The head of a disinfection tower holds a circuit board, a small fan and a ring of warning lights behind a red lens. This piece closes it from above. Datum: the tops of its support posts, on the tower's axis.

- Posts: six, 12.7 mm across with M4 threads, at 152 mm radius, every 60 degrees from 30 degrees.
- Lens: a ring 340 mm outside, its upper edge 2 mm below the datum. Nothing may cover it lower than 15 mm below the datum, where sensors look out.
- The fan draws 30 m³/h in through this piece. Its open area is 2,020 mm².
- Limits: 370 mm across, 10 mm above the datum.
- Wiped daily, so the edges must be safe to the hand.
- 300 a year.

A shallow round lid with a turned-down edge is a natural spinning: one simple chuck and no press tool. Aluminium 5052 spins well at 1.52 mm, and the skirt stiffens the flat top.

The skirt's inner radius is 170.6 mm, 0.6 mm outside the lens, so it drops over and centres without a tight fit. It reaches 9.5 mm below the posts and overlaps the lens by 7.5 mm. Water running off the top falls outside the joint, and the sensors stay clear. The inner bend radius is 3.5 mm, which also gives the hand a round edge. Left square, the skirt's cut lower edge and the rims of the air holes would not be safe to a hand that wipes them, so both are broken by 0.3 mm, the holes on both faces.

Air enters through 48 holes of 10 mm, in two staggered rings at 80 and 94 mm radius. Holes of 8 mm would together open 2,410 mm², more than the fan itself, yet throttle it: with edges barely broken, they pass air like about 0.6 of their area, so 30 m³/h would take about 20 Pa, a large part of what so small a fan can give. At 10 mm they open 3,770 mm² and take about 8 Pa. Even so the need is missed: the fan is rated at 30 m³/h in free air, and gives less against any resistance. A stronger one must take its place, which still gives 30 m³/h against these 8 Pa and what the rest of the head takes. They open upward, so the lid must be wiped damp, never sprayed. Six 4.5 mm holes take the post screws.

The model, in CadQuery:

```python
"""Head lid, modelled upside down: z = 0 is the underside of its top, which lies on the posts, and the skirt points to +z."""

import cadquery as cq

SHEET = 1.52
EDGE_BREAK = 0.3  # on the cut edges that a hand meets
CLEAR = {3: 3.4, 4: 4.5, 5: 5.5, 6: 6.6, 8: 9}
LAMPS = 6
STEP = 360 / LAMPS
SEAM = STEP / 2  # the first post's angle
MOUTH_R = 170.6
SPIN_BEND = 3.5
LID_POST_R = 152
LID_H = 11
LID_VENT = 10

lid = (
    cq.Workplane("XZ")
    .moveTo(0, 0)
    .lineTo(MOUTH_R - SPIN_BEND, 0)
    .tangentArcPoint((MOUTH_R, SPIN_BEND), relative=False)
    .lineTo(MOUTH_R, LID_H - SHEET)
    .lineTo(MOUTH_R + SHEET, LID_H - SHEET)
    .lineTo(MOUTH_R + SHEET, SPIN_BEND)
    .tangentArcPoint((MOUTH_R - SPIN_BEND, -SHEET), relative=False)
    .lineTo(0, -SHEET)
    .close()
    .revolve(360, (0, 0), (0, 1))
)
lid = lid.faces(">Z").edges().chamfer(EDGE_BREAK)  # the skirt's cut edge

lid = (
    lid.copyWorkplane(cq.Workplane("XY"))
    .polarArray(LID_POST_R, SEAM, 360, LAMPS)
    .hole(CLEAR[4])
)

# the head's fan draws air in here
lid = (
    lid.copyWorkplane(cq.Workplane("XY"))
    .polarArray(80, 0, 360, 24)
    .hole(LID_VENT)
    .copyWorkplane(cq.Workplane("XY"))
    .polarArray(94, 7.5, 360, 24)
    .hole(LID_VENT)
)
lid = (
    lid.edges("%CIRCLE")
    .filter(lambda edge: abs(edge.radius() - LID_VENT / 2) < 0.001)
    .chamfer(EDGE_BREAK)  # each vent on both faces
)

result = lid
```
